A robot's turning column is driven by a motor set beside the axis, so that cables can rise through the middle. This wheel takes the motor's pinion and turns the hollow centre gear of the main reducer.

- Pinion: module 3, 22 teeth, 22 mm wide, 150 mm from the axis, up to 4,000 rpm.
- Datum: the pinion's lower face, heights upward.
- The centre gear comes from below. Its end face is at height 3, turned to 154 mm over the last 4 mm, with six M8 threads on a 137 mm circle.
- A fixed cable tube, 100 mm in diameter, passes through the middle.
- A 120 × 150 × 16 ball bearing from height 28 to 44 carries the wheel. The room's ceiling is at 28.
- Peak torque at the wheel is 184 N m. It must run true to the centre gear. Grease-filled room.
- 20 per year.

The centres and the pinion give 78 teeth, with tips at 240 mm. The peak tooth force is 184 / 0.117 = 1.6 kN, about 55 MPa at the root of a 22 mm tooth. Case-hardened 16MnCr5 carries that with ease and stands the wear.

Running true is the harder demand. The underside has a recess, 154 mm across and 3 mm deep, that fits over the turned end of the centre gear. It is ground, as is the 120 mm journal for the bearing, so teeth, bearing and centre gear share one axis. The six screws then only clamp.

Their heads are sunk 9 mm, and their 14 mm counterbores just clear the hub. The bore of 106 mm leaves 3 mm round the cable tube. The hub rises to height 44 so that the bearing sits on it over its full width, and the teeth end 6 mm below the ceiling.

The part in build123d (millimetres):

```python
"""S gear."""

import functools
import math
from typing import NamedTuple
from build123d import *

def ring(d, count, start=None, at=(0, 0)):
    """Evenly spaced places on a bolt circle."""
    start = 180 / count if start is None else start
    return polar(d, [start + 360 * k / count for k in range(count)], at)


def polar(d, angles, at=(0, 0)):
    return [(at[0] + d / 2 * math.cos(math.radians(a)), at[1] + d / 2 * math.sin(math.radians(a))) for a in angles]


class Cut(NamedTuple):
    """A machined feature, cut from one side between two levels of that axis. Its spots are the two other coordinates.
    face: a flat of d = (length, width); pocket: the same with walls and round corners; room: a round pocket; seat: a round fit with a lead-in; spot: a flat-bottomed counterbore; drill, ream, tap."""
    kind: str
    side: str
    top: float
    floor: float
    d: float | tuple
    spots: list = [(0, 0)]
    cored: float = 0  # the hole that is already there
    fine: float = 0  # the pitch of a fine thread
    pointed: bool = False  # a blind hole that ends in its drill's point

    @property
    def pitch(self):
        return self.fine or PITCH[self.d]

    @property
    def tap_drill(self):
        return round(self.d - self.pitch, 1)


SIDES = {"+X": (1, 0, 0), "-X": (-1, 0, 0), "+Y": (0, 1, 0), "-Y": (0, -1, 0), "+Z": (0, 0, 1), "-Z": (0, 0, -1)}
PITCH = {3: 0.5, 4: 0.7, 5: 0.8, 6: 1, 8: 1.25, 10: 1.5, 12: 1.75, 16: 2, 20: 2.5, 24: 3}
CLEAR = {3: 3.4, 4: 4.5, 5: 5.5, 6: 6.6, 8: 9, 10: 11, 12: 13.5, 16: 17.5, 20: 22}
LEAD_IN, DRILL_POINT = 0.8, 0.3
TIGHT = 0.03  # on the shaft of a press fit
POCKET_CORNER = 12
BEARINGS = {"6004": (20, 42, 12), "6005": (25, 47, 12), "6010": (50, 80, 16), "6802": (15, 24, 5), "6807": (35, 47, 7), "6824": (120, 150, 16),
            "6901": (12, 24, 6), "6902": (15, 28, 7), "6909": (45, 68, 12), "NU1009": (45, 75, 16)}
KEYS = {5: (5, 3, 2.3), 6: (6, 3.5, 2.8), 8: (7, 4, 3.3), 10: (8, 5, 3.3), 16: (10, 6, 4.3)}  # DIN 6885, by width: height, depth in the shaft, depth in the hub
GEAR_ROOM_TOP = 368
S_MODULE = 3
S_GEAR_TEETH = 78
S_GEAR_Z = 340
S_GEAR_WIDTH = 22
S_GEAR_SCREWS = ring(137, 6)
S_GEAR_BORE = 106
S_PILOT_D, S_PILOT = 154, 3  # the reducer's centre gear sits in a ground recess of the S gear, true to its bearing
DOWN = (Align.CENTER, Align.CENTER, Align.MAX)


def point(side, level, at=(0, 0)):
    u, v = at
    return Vector({"X": (level, u, v), "Y": (u, level, v), "Z": (u, v, level)}[side[1]])


def facing(side, level=0, at=(0, 0)):
    """A place on a face whose z points out to that side."""
    return Plane(point(side, level, at), x_dir=(0, 1, 0) if side[1] == "X" else (1, 0, 0), z_dir=SIDES[side]).location


def outline(points, plane=Plane.XY):
    """A closed sketch through points; a third number rounds that corner or, if negative, chamfers it."""
    with BuildSketch(plane) as sketch:
        corners = [p[:2] for p in points]
        turning = sum(a[0] * b[1] - a[1] * b[0] for a, b in zip(corners, corners[1:] + corners[:1]))
        Polygon(*(corners if turning > 0 else corners[::-1]), align=None)
        for u, v, size in (p for p in points if len(p) > 2):
            corner = sketch.vertices().sort_by_distance((u, v))[0]
            if size > 0:
                fillet(corner, size)
            else:
                chamfer(corner, -size)
    return sketch.sketch


def oblong(length, width, corner, at=(0, 0)):
    return [(at[0] + u * length / 2, at[1] + v * width / 2, *[corner] * bool(corner)) for u, v in ((-1, -1), (1, -1), (1, 1), (-1, 1))]


def profile(points, at=Location()):
    """Half the section of a round piece, as (radius, height)."""
    return outline(points, Plane(at * Plane.XZ.location))


def turned(points, at=Location(), mode=Mode.ADD):
    """Adds a round body about the z of a place."""
    revolve(profile(points, at), Axis(Plane(at).origin, Plane(at).z_dir), mode=mode)


def rod(d, z0, z1, mode=Mode.ADD):
    """Adds a cylinder between two heights, at the current places."""
    add(Solid.make_cylinder(d / 2, abs(z1 - z0), Plane.XY.offset(min(z0, z1))), mode=mode)


def machine(cuts):
    """Takes the machined features off the piece that is being built."""
    for cut in cuts:
        depth = abs(cut.top - cut.floor)
        with BuildPart(mode=Mode.PRIVATE) as tool:
            if cut.kind == "face":
                Box(*cut.d, depth, align=DOWN)
            elif cut.kind == "pocket":
                extrude(outline(oblong(*cut.d, POCKET_CORNER)), -depth)
            elif cut.kind == "seat":
                r = cut.d / 2
                turned([(0, 1), (r + LEAD_IN + 1, 1), (r, -LEAD_IN), (r, -depth), (0, -depth)])
            elif cut.kind == "spigot":
                r = cut.cored / 2
                turned([(r - LEAD_IN - 1, 1), (cut.d / 2, 1), (cut.d / 2, -depth), (r, -depth), (r, -LEAD_IN)])
            elif cut.pointed:
                turned([(0, 0), (cut.d / 2, 0), (cut.d / 2, -depth), (0, -depth - DRILL_POINT * cut.d)])
            else:
                rod(cut.d, -depth, 0)
            if cut.kind == "tap":
                rod(cut.tap_drill, -depth - 3 * cut.pitch, 0)
        with Locations(*[facing(cut.side, cut.top, at) for at in cut.spots]):
            add(tool.part, mode=Mode.SUBTRACT)


def half_tooth(module, teeth, backlash, r):
    """The angle from an involute tooth's middle to its flank, at a radius."""
    pitch, pressure = module * teeth / 2, math.radians(20)
    involute = lambda a: math.tan(a) - a
    return (math.pi * module / 2 - backlash) / (2 * pitch) + involute(pressure) - involute(math.acos(min(1, pitch * math.cos(pressure) / r)))


def flank(module, teeth, backlash):
    """One flank of an involute tooth, from root to tip, as (radius, angle from the tooth's middle)."""
    pitch = module * teeth / 2
    base, root, tip = pitch * math.cos(math.radians(20)), pitch - 1.25 * module, pitch + module
    start = max(base, root)
    return [(r, half_tooth(module, teeth, backlash, r)) for r in [root] * (root < base) + [start + (tip - start) * k / 4 for k in range(5)]]


def tip_radius(module, teeth):
    return module * (teeth + 2) / 2


def tooth_gaps(module, teeth, z0, z1):
    """Cuts spur teeth or a spline into a blank."""
    with BuildPart(mode=Mode.PRIVATE) as gaps:
        rod(2 * tip_radius(module, teeth) + 2, z0, z1)
        extrude(gear_outline(module, teeth, z0), z1 - z0, mode=Mode.SUBTRACT)
    add(gaps.part, mode=Mode.SUBTRACT)


def gear_outline(module, teeth, z=0, backlash=None):
    """Spur teeth, the first on +x."""
    side = flank(module, teeth, backlash or 0.06 * module)
    place = lambda r, a: (r * math.cos(a), r * math.sin(a))
    with BuildSketch(Plane.XY.offset(z)) as sketch:
        with BuildLine():
            for k in range(teeth):
                middle, step = 2 * math.pi * k / teeth, 2 * math.pi / teeth
                rising, falling = [place(r, middle - a) for r, a in side], [place(r, middle + a) for r, a in side[::-1]]
                Spline(rising[-5:])
                Line(rising[-1], falling[0])
                Spline(falling[:5])
                if len(side) > 5:
                    Line(rising[:2])
                    Line(falling[-2:])
                Line(falling[-1], place(side[0][0], middle + step - side[0][1]))
        make_face()
    return sketch.sketch


def keyway(d, z0, z1, width):
    """Cuts a keyway on +x through a hub's bore."""
    with Locations((0, 0, z0)):
        Box(d / 2 + KEYS[width][2], width, z1 - z0, align=(Align.MIN, Align.CENTER, Align.MIN), mode=Mode.SUBTRACT)


S_GEAR_HUB = GEAR_ROOM_TOP + 16 - S_GEAR_Z
S_GEAR_CUTS = [Cut("drill", "+Z", S_GEAR_WIDTH, S_PILOT, CLEAR[8], S_GEAR_SCREWS), Cut("spot", "+Z", S_GEAR_WIDTH, S_GEAR_WIDTH - 9, 14, S_GEAR_SCREWS)]


def spur_blank(module, teeth, width, hole, hub=0, hub_length=0, edge=0.5, recess=0):
    """The turned blank of a spur gear: teeth from z = 0, its hub above them, and a recess of that diameter under them."""
    tip = tip_radius(module, teeth)
    top = [(hub / 2, width), (hub / 2, width + hub_length, -edge)] if hub else []
    under = [(hole / 2, S_PILOT, -0.5), (recess / 2, S_PILOT), (recess / 2, 0, -0.5)] if recess else [(hole / 2, 0, -0.5)]
    return [*under, (tip, 0), (tip, width), *top, (hole / 2, width + hub_length, -0.5)]


S_GEAR = (S_MODULE, S_GEAR_TEETH, S_GEAR_WIDTH, S_GEAR_BORE, BEARINGS["6824"][0] + TIGHT, S_GEAR_HUB - S_GEAR_WIDTH, 0.5, S_PILOT_D)


def spur(size, key=0, cuts=()):
    module, teeth, width, hole = size[:4]
    with BuildPart() as gear:
        turned(spur_blank(*size))
        tooth_gaps(module, teeth, 0, width)
        if key:
            keyway(hole, 0, width + size[5], key)
        machine(cuts)
    return gear.part


@functools.cache
def make_s_gear():
    return spur(S_GEAR, cuts=S_GEAR_CUTS)


result = make_s_gear()
```
